Design the tube of a dry housing for a power converter on an underwater vehicle. It works at 300 m in fresh water and is tested at 36 bar from outside.

A cover closes each end. Its spigot is 97.9 mm across and 20 mm long with two O-rings, and its flange, 114.3 mm across, lies on the tube's end. Six M4 screws on a 106 mm circle hold it. The converter, 61 x 58 x 96 mm, is mounted on one cover; a tray 88 mm wide and 52 mm long is on the other. They meet end to end and need a little space between them.

Outside, two saddles and clips made for 114.3 mm grip the tube, and it must slide out of them lengthwise. We need one.

Four-inch 6061 pipe with an 11 mm wall is 114.3 mm outside as it comes, so it fits the saddles. Its 92 mm bore passes the 88 mm tray and the converter's 84 mm diagonal. Only ends, seats and threads need close machining, which suits a single piece. It is anodised against corrosion.

Length is 200 mm: two 20 mm spigots, 96 for the converter, 52 for the tray, and 12 to spare. Each end is bored to 98 mm for 28 mm, with a tapered lead-in 2 mm long that eases the O-rings in.

The seat is the thinnest ring. At 3.6 MPa its hoop stress is 2 x 3.6 x 57.15² / (57.15² - 49²) = 27 MPa, far below yield. The wall is there for the screws: the M4 threads, 12 mm deep, keep about 2 mm of metal on either side. They only hold the covers on, as the water presses them home.

CAD program (FreeCAD, mm):

```python
"""Short bottle."""

import FreeCAD as App
import Part
from FreeCAD import Vector
from math import cos, radians, sin

PITCH = {2.5: 0.45, 3: 0.5, 4: 0.7, 5: 0.8, 6: 1, 8: 1.25, 10: 1.5, 12: 1.5, 14: 1.5, 15: 1, 16: 1.5, 17: 1, 18: 1.5, 20: 1.5}  # from M12, the fine threads of penetrators and connectors
EDGE, LEAD_IN = 0.5, (0.7, 2)  # broken edge; depth and length of a seal's 20 degree lead-in
PIPE_D = 114.3
BOTTLE_BORE = 92
SEAT_D = 98
SEAT_L = 28
CAP_PCD = 106
CAP_SCREWS = 6
CAP_TAP = 12
SHORT_L = 200
UP = Vector(0, 0, 1)
DOWN = Vector(0, 0, -1)


def polar(r, angle):
    return r * cos(radians(angle)), r * sin(radians(angle))


def circle_of(pcd, count, start=0):
    return [polar(pcd / 2, start + 360 * k / count) for k in range(count)]


def turned(*points):
    """A round piece, from half of its section through (diameter, z)."""
    corners = [Vector(d / 2, 0, z) for d, z in points]
    section = Part.Face(Part.makePolygon(corners + corners[:1]))
    return section.revolve(Vector(0, 0, 0), UP, 360)


def mouth(d, z, inward):
    """A bore's mouth at z with its lead-in, from the face inward."""
    return (d + 2 * LEAD_IN[0], z), (d, z + inward * LEAD_IN[1])


def drill(body, origin, way, d, depth):
    """Drill into a face at origin whose outward normal is way."""
    return body.cut(Part.makeCylinder(d / 2, depth, origin, way * -1))


def tap(body, origin, way, d, depth):
    body = drill(body, origin, way, d, depth)
    return drill(body, origin, way, d - PITCH[d], depth + 2 * PITCH[d])


length = SHORT_L
bore = BOTTLE_BORE
far_seat = SEAT_L

tube = turned(
    (PIPE_D - 2 * EDGE, 0),
    (PIPE_D, EDGE),
    (PIPE_D, length - EDGE),
    (PIPE_D - 2 * EDGE, length),
    *mouth(SEAT_D, length, -1),
    (SEAT_D, length - far_seat),
    (bore, length - far_seat),
    (bore, SEAT_L),
    (SEAT_D, SEAT_L),
    *mouth(SEAT_D, 0, 1)[::-1],
)
for x, y in circle_of(CAP_PCD, CAP_SCREWS):
    for z, way in ((0, DOWN), (length, UP)):
        tube = tap(tube, Vector(x, y, z), way, 4, CAP_TAP)

result = tube
Part.show(result)
```
